Main body of a pneumatic parallel gripper; 1,000 a year. Datum: base centre, X along jaw travel, Z toward the jaws, mm.
- Two jaws, 18 wide, 25.5 over three ribs a side (15° flanks) at Z 35.3, 40.3, 45.3. They slide between X 0.25 and 55.25, underside Z 33.2, each pulled 2,000 N upward.
- Wedge head 36.4 × 14, down to Z 30, on a sealed 13.92 rod.
- Oval piston 50.7 × 37.7, hub face Z 14; it stops after rising 9.4. 6 bar either side.
- Cylinder below: tongue 54.4 × 6.5, on it a rim 50.8 × 37.8, 3 high, that enters the bore and carries the piston at rest; a 1.5 gasket round the rim; M4 at (±16.9, 21.25), (±16.3, −21.4); air at (±24, ±15), (±31.5, 0).
- Cover plate 28 × 36, underside Z 52.52, M3 at (±9.5, ±13.5).
- M6 mounting: 66 × 38 from above; sideways at X ±33, Z 25; 10 mm sleeves.
- G1/8 ports at X ±24, Z 15.
- Upright M8 switches at X ±46; holders on M2.5 at (Y, Z) (6.6, 12.8), (6.6, 19.3), (−6.6, 16.05).
- Round 4 mm magnetic switches, slid up from below at (±3.5, −23.5), read a magnet in the piston.

One block must guide the jaws, hold air and carry the mounting screws. I mill it from 7075-T6 and hard-anodise it, so that guide and bore are wear faces without liners.

The guide is 120 mm long, which keeps the open jaws inside. Below it the body is only 81 mm long, so the switches stand under the overhang. The grooves run right through for broaching, with 0.03 mm play a flank before the coat.

The 51 × 38 mm bore is cut straight into the body. A 21 mm boss hangs from its ceiling to Z 23.4: it guides the rod, holds its seal and stops the piston at the end of its rise. A pocket in the channel floor, at Z 29.8, clears the wedge.

Space is tight. The ports have flat bottoms, 0.8 mm from the bore. The M6 counterbores leave 1.05 mm to the groove tips. Above Z 32 the broad faces are relieved by 0.3 mm, so that a side mount doesn't press on the guide.

The model, in CadQuery:

```python
"""Housing."""

import math
import cadquery as cq


class Thread:
    def __init__(self, d, pitch, core, depth, drilled):
        self.d, self.pitch, self.core, self.depth, self.drilled = d, pitch, core, depth, drilled


DRILL_POINT = 140
EDGE = 0.2
LEAD_IN = 0.3
THICK, BODY_L, GUIDE_L = 50, 81, 120
HOUSING_H = 54
SHOULDER_Z = 24.2
RELIEF, RELIEF_Z = 0.3, 32  # keeps a side mount from pressing on the guide
BEVEL, END_BEVEL = 5, 10.5
RECESS_L = 54.6
RECESS_H = 6.5
JAW_W, JAW_OVER_RIBS = 18, 25.5
RIB_FLANK, RIB_COUNT, FIRST_RIB = 15, 3, 2.3
RIB_PITCH = 5
RIB_TIP = 1
FLANK_PLAY, SIDE_PLAY = 0.03, 0.1  # the hard coat takes 0.015 of each, which leaves a jaw 0.03 of play
CHANNEL_DEPTH = 21
FLOOR_Z = HOUSING_H - CHANNEL_DEPTH
RIB_ZS = [FLOOR_Z + FIRST_RIB + k * RIB_PITCH for k in range(RIB_COUNT)]
JAW_STROKE = 5
JAW_PROUD = 1
RAMP = 28
STROKE = JAW_STROKE / math.tan(math.radians(RAMP))
POCKET_L, POCKET_W, POCKET_R, POCKET_Z = 43, 15, 4, 29.8
BORE_L, BORE_W, CEILING_Z = 51, 38, 28
BORE_LEAD, BORE_LEAD_ANGLE = 1.5, 20  # the mouth is wider than the piston's free seal
ROD_BORE = 14
BOSS_D = 21
ROD_GROOVE_D = 17.3
ROD_GROOVE_W = 2.6
ROD_GROOVE_Z = 26.6
GASKET_WEB = 1.5
GASKET_GAP = 0.1
GASKET_HOLE = 3.4
SEAT_DEPTH, SEAT_OUT = 1.15, 1.8  # with the rim, a closed groove: it squeezes the gasket by 23% and backs it all round
SEAT_R = GASKET_HOLE / 2 + GASKET_WEB + GASKET_GAP
RIM_H = 3
PISTON_H = 9
PISTON_DISH = 3
PISTON_STEP_H = 1.5
PISTON_Z = RECESS_H + RIM_H - PISTON_STEP_H
HUB_H = PISTON_H - PISTON_DISH
BOSS_Z = PISTON_Z + HUB_H + STROKE
MOUNT_X, MOUNT_Y, MOUNT_HOLE, MOUNT_HEAD_D = 33, 19, 6.6, 10.2
MOUNT_HEAD_Z = 34
SIDE_HOLE_Z, SIDE_SEAT_H = 25, 4
SIDE_HEAD_D, SIDE_HEAD_H = 10.5, 16  # M6 heads, sunk in the port face
SLEEVE_SEAT = 10
SLEEVE_SEAT_H = 3
TIE_X = 16.9
TIE_Y = 21.25
FRONT_TIE_X, FRONT_TIE_Y = 16.3, 21.4  # the front pair stands between the ports and the gasket seat
TIE_THREAD = Thread(4, 0.7, 3.3, 11.5, 13.5)
PLATE_L = 28
PLATE_W, PLATE_T, PLATE_R, PLATE_GAP = 36, 2.28, 4, 0.2  # fingers pass over the plate with the same gap
PLATE_Z = HOUSING_H + JAW_PROUD - PLATE_GAP - PLATE_T
PLATE_SCREW_X = 9.5
PLATE_SCREW_Y = 13.5
PLATE_THREAD = Thread(3, 0.5, 2.5, 4.6, 5.6)
PORT_X, PORT_Z = 24, 15
PORT_THREAD = Thread(9.728, 0.907, 8.8, 8.8, 10.2)  # G1/8 port to ISO 16030: 7.4 of full thread, then a bottoming tap's lead of 1.5 pitches
PLUG_THREAD = Thread(5, 0.8, 4.2, 6.7, 10.5)
SPARE_X, CROSS_Z, PURGE_Z = 24.5, 26, 46
GALLERY_D, GALLERY_X, GALLERY_Y, GALLERY_OVER, CROSS_DEPTH = 3, 24, 15, 1, 21
DIRECT_X, DIRECT_SLANT = 31.5, 17
SLOT_D, SLOT_IN = 4.2, 1.5
FRONT_SLOT_X, FRONT_SLOT_Z = 3.5, 30  # C-slots for round 4 mm magnetic switches, beside the magnets
END_SLOT_Z = 23  # the end slots key the brackets, and take no switch
BRACKET_H = 16
BRACKET_GAP = 0.15
SENSOR_OUT = 5.5
SENSOR_HOLE = 8.3
SENSOR_WINDOW, SENSOR_LIP = 7, 0.5  # the barrel stops on a lip, 0.8 under the cam
SENSOR_X = BODY_L / 2 + SENSOR_OUT
BRACKET_SCREW_Y = 6.6
BRACKET_SCREW_PITCH = 6.5
BRACKET_THREAD = Thread(2.5, 0.45, 2.05, 6.2, 7)
BRACKET_Z = SHOULDER_Z - BRACKET_GAP - BRACKET_H / 2


def corners(x, y):
    return [(x, y), (-x, y), (-x, -y), (x, -y)]


MOUNTS = corners(MOUNT_X, MOUNT_Y)
SLEEVES = MOUNTS[::2]
TIES = corners(TIE_X, TIE_Y)[:2] + corners(FRONT_TIE_X, FRONT_TIE_Y)[2:]
PLATE_SCREWS = corners(PLATE_SCREW_X, PLATE_SCREW_Y)
OPEN_REAR, CLOSE_REAR, CLOSE_FRONT, OPEN_FRONT = corners(GALLERY_X, GALLERY_Y)
DIRECTS = [(DIRECT_X, 0), (-DIRECT_X, 0)]
FRONT_SLOTS = [(x, SLOT_IN - THICK / 2) for x in (FRONT_SLOT_X, -FRONT_SLOT_X)]
END_SLOTS = [(side * (BODY_L / 2 - SLOT_IN), 0) for side in (1, -1)]
SENSORS = [(SENSOR_X, 0), (-SENSOR_X, 0)]
FIXING_SCREWS = [(BRACKET_SCREW_Y, side * BRACKET_SCREW_PITCH / 2) for side in (1, -1)]
CLAMP_SCREW = (-BRACKET_SCREW_Y, 0)
SIDE_HOLES = [(MOUNT_X, SIDE_HOLE_Z), (-MOUNT_X, SIDE_HOLE_Z)]
PORTS = [(PORT_X, PORT_Z), (-PORT_X, PORT_Z)]
SPARE_PORTS = [(SPARE_X, PORT_Z), (-SPARE_X, PORT_Z)]
CROSS_DRILLING = (-GALLERY_X, CROSS_Z)


def on_top(points, z):
    return [cq.Location((x, y, z), (0, 0, 0)) for x, y in points]


def on_base(points, z=0):
    return [cq.Location((x, y, z), (180, 0, 0)) for x, y in points]


def on_rear(points, sunk=0):
    return [cq.Location((x, THICK / 2 - sunk, z), (-90, 0, 0)) for x, z in points]


def on_front(points, sunk=0):
    return [cq.Location((x, sunk - THICK / 2, z), (90, 0, 0)) for x, z in points]


BRACKETS = [cq.Location((0, 0, BRACKET_Z), (0, turn, 0)) for turn in (0, 180)]  # the left one is turned over: both clamps face the front
BRACKET_HOLES = [
    place * cq.Location((BODY_L / 2, y, z), (0, 90, 0))
    for place in BRACKETS
    for y, z in (*FIXING_SCREWS, CLAMP_SCREW)
]
SLANT_L = THICK / 2 / math.cos(math.radians(DIRECT_SLANT))
SLANTS = [
    cq.Location((x, y, PORT_Z), (0, 0, -math.copysign(DIRECT_SLANT, x))) * cq.Location((0, -SLANT_L, 0), (90, 0, 0))
    for x, y in DIRECTS
]


def point_height(d):
    return d / 2 / math.tan(math.radians(DRILL_POINT / 2))


def turned(d, lead, rest):
    """A cutter that goes down from the origin. rest: its outline below the mouth, as (radius, z)."""
    mouth = [(0, 0), (d / 2 + lead, 0)]
    if lead:
        mouth.append((d / 2, -lead))
    return cq.Workplane("XZ").polyline(mouth + rest).close().revolve(360, (0, 0, 0), (0, 1, 0))


def bored(d, depth, lead=0.0):
    return turned(d, lead, [(d / 2, -depth), (0, -depth)])


def drilled(d, depth):
    return turned(d, 0, [(d / 2, -depth), (0, -depth - point_height(d))])


def tapped(thread, lead=EDGE):
    return turned(thread.d, lead, [
        (thread.d / 2, -thread.depth),
        (thread.core / 2, -thread.depth),
        (thread.core / 2, -thread.drilled),
        (0, -thread.drilled - point_height(thread.core)),
    ])


def cut_at(part, places, *cutters):
    for place in places:
        for cutter in cutters:
            part = part.cut(cutter.val().moved(place))
    return part


def level(z):
    return cq.Workplane("XY", origin=(0, 0, z))


def rounded_block(length, width, radius, z, height):
    return level(z).rect(length, width).extrude(height).edges("|Z").fillet(radius)


def gasket_seat():
    """It follows the bore along both sides, and takes in the four galleries at the ends."""
    return (
        level(RECESS_H)
        .slot2D(BORE_L + 2 * SEAT_OUT, BORE_W + 2 * SEAT_OUT)
        .extrude(SEAT_DEPTH)
        .intersect(level(RECESS_H).rect(2 * GALLERY_X, THICK).extrude(SEAT_DEPTH))
        .union(rounded_block(RECESS_L, 2 * (GALLERY_Y + SEAT_R), SEAT_R, RECESS_H, SEAT_DEPTH))
    )


def rib_half(y, play=0.0):
    """Half a rib's thickness at y from the middle."""
    flank = math.radians(RIB_FLANK)
    return RIB_TIP / 2 + (JAW_OVER_RIBS / 2 - y) * math.tan(flank) + play / math.cos(flank)


def ribbed_outline(rib, z0, z1):
    """A section of the guide as (y, z). rib: its upper half from root to tip, as (y, half the thickness)."""
    root, both_flanks = rib[0][0], [(y, -half) for y, half in rib] + rib[::-1]
    right = [(root, z0), *[(y, z + dz) for z in RIB_ZS for y, dz in both_flanks], (root, z1)]
    return right + [(-y, z) for y, z in reversed(right)]


GROOVE = [(y, rib_half(y, FLANK_PLAY)) for y in (JAW_W / 2 + SIDE_PLAY, JAW_OVER_RIBS / 2 + SIDE_PLAY)]
CHANNEL_OUTLINE = ribbed_outline(GROOVE, FLOOR_Z, HOUSING_H)


def break_side_edges(part):
    """The fine bevels that mark the seams on both broad faces."""
    return part.faces("|Y").edges("not >Z").chamfer(EDGE)


def cylinder_features(part, boss_z, rod_top):
    """Gasket seat, oval bore, rod boss and seal groove, as the housing and the cylinder below share them."""
    mouth = RECESS_H + SEAT_DEPTH
    widening = 2 * BORE_LEAD * math.tan(math.radians(BORE_LEAD_ANGLE))
    part = (
        part.cut(gasket_seat())
        .cut(level(mouth).slot2D(BORE_L, BORE_W).extrude(CEILING_Z - mouth))
        .cut(level(mouth).slot2D(BORE_L + widening, BORE_W + widening).extrude(BORE_LEAD, taper=BORE_LEAD_ANGLE))
        .union(level(boss_z).circle(BOSS_D / 2).extrude(CEILING_Z - boss_z))
    )
    rod_ends = on_base([(0, 0)], boss_z) + on_top([(0, 0)], rod_top)
    part = cut_at(part, rod_ends, bored(ROD_BORE, rod_top - boss_z, LEAD_IN))
    return part.cut(level(ROD_GROOVE_Z - ROD_GROOVE_W / 2).circle(ROD_GROOVE_D / 2).extrude(ROD_GROOVE_W))


housing = (
    level(0)
    .rect(BODY_L, THICK)
    .extrude(SHOULDER_Z)
    .cut(level(0).rect(RECESS_L, THICK).extrude(RECESS_H))
)
housing = break_side_edges(housing)
x, y = GUIDE_L / 2, THICK / 2
guide = (
    level(SHOULDER_Z)
    .polyline([
        (x, y - BEVEL), (x - END_BEVEL, y), (END_BEVEL - x, y), (-x, y - BEVEL),
        (-x, BEVEL - y), (END_BEVEL - x, -y), (x - END_BEVEL, -y), (x, BEVEL - y),
    ])
    .close()
    .extrude(HOUSING_H - SHOULDER_Z)
)
housing = (
    housing.union(guide)
    .cut(
        cq.Workplane("YZ")
        .pushPoints([(THICK / 2, HOUSING_H), (-THICK / 2, HOUSING_H)])
        .polygon(4, 2 * BEVEL)
        .extrude(GUIDE_L / 2, both=True)
    )
    .cut(
        cq.Workplane("YZ")
        .pushPoints([(side * THICK / 2, (RELIEF_Z + HOUSING_H) / 2) for side in (1, -1)])
        .rect(2 * RELIEF, HOUSING_H - RELIEF_Z)
        .extrude(GUIDE_L / 2, both=True)
    )
    .cut(cq.Workplane("YZ").polyline(CHANNEL_OUTLINE).close().extrude(GUIDE_L / 2, both=True))
)
housing = (
    housing.faces("<X or >X")
    .edges()
    .filter(lambda edge: abs(edge.Center().y) < JAW_OVER_RIBS / 2 + EDGE and edge.Center().z > SHOULDER_Z + EDGE)
    .chamfer(LEAD_IN)
)

# Pockets for the wedge and the top plate
housing = housing.cut(rounded_block(POCKET_L, POCKET_W, POCKET_R, POCKET_Z, FLOOR_Z - POCKET_Z))
housing = housing.cut(
    rounded_block(PLATE_L + 2 * PLATE_GAP, PLATE_W + 2 * PLATE_GAP, PLATE_R + PLATE_GAP, PLATE_Z, PLATE_T)
)
housing = cylinder_features(housing, BOSS_Z, POCKET_Z)

# Mounting by the base or by the rear face, each on M6 screws and 10 H7 centring sleeves
housing = cut_at(
    housing,
    on_top(MOUNTS, HOUSING_H),
    bored(MOUNT_HEAD_D, HOUSING_H - MOUNT_HEAD_Z),
    bored(MOUNT_HOLE, HOUSING_H),
)
housing = cut_at(housing, on_base(SLEEVES), bored(SLEEVE_SEAT, SLEEVE_SEAT_H, EDGE))
housing = cut_at(housing, on_rear(SIDE_HOLES), bored(SLEEVE_SEAT, SIDE_SEAT_H, EDGE), bored(MOUNT_HOLE, THICK))
housing = cut_at(housing, on_front(SIDE_HOLES), bored(SIDE_HEAD_D, SIDE_HEAD_H, EDGE))
housing = cut_at(housing, on_base(TIES, RECESS_H), tapped(TIE_THREAD, lead=0))
housing = cut_at(housing, on_top(PLATE_SCREWS, PLATE_Z), tapped(PLATE_THREAD))
housing = cut_at(housing, BRACKET_HOLES, tapped(BRACKET_THREAD))

# Air. Each main port meets its front gallery and, by a slanted hole, its direct port.
# The right galleries go down under the pistons; the left ones rise to the cross-drilling under the ceiling.
housing = cut_at(
    housing,
    on_front(PORTS),
    bored(PORT_THREAD.d, PORT_THREAD.depth, EDGE),
    bored(PORT_THREAD.core, PORT_THREAD.drilled),
)
housing = cut_at(
    housing,
    on_rear([*SPARE_PORTS, CROSS_DRILLING]) + on_front([CROSS_DRILLING]) + on_rear([(0, PURGE_Z)], RELIEF),
    tapped(PLUG_THREAD),
)
housing = cut_at(housing, on_rear([CROSS_DRILLING]) + on_front([CROSS_DRILLING]), drilled(GALLERY_D, CROSS_DEPTH))
housing = cut_at(housing, on_rear([(0, PURGE_Z)]), bored(GALLERY_D, THICK / 2))
housing = cut_at(housing, on_base([OPEN_FRONT, OPEN_REAR, *DIRECTS]), drilled(GALLERY_D, PORT_Z + GALLERY_OVER))
housing = cut_at(housing, on_base([CLOSE_FRONT, CLOSE_REAR]), drilled(GALLERY_D, CROSS_Z + GALLERY_OVER))
housing = cut_at(housing, SLANTS, drilled(GALLERY_D, SLANT_L))

# Switch holes and slots
housing = cut_at(
    housing,
    on_base(SENSORS, SHOULDER_Z),
    bored(SENSOR_HOLE, FLOOR_Z - SENSOR_LIP - SHOULDER_Z),
    bored(SENSOR_WINDOW, FLOOR_Z - SHOULDER_Z),
)
housing = cut_at(housing, on_base(FRONT_SLOTS), drilled(SLOT_D, FRONT_SLOT_Z))
housing = cut_at(housing, on_base(END_SLOTS), drilled(SLOT_D, END_SLOT_Z))

result = housing
```
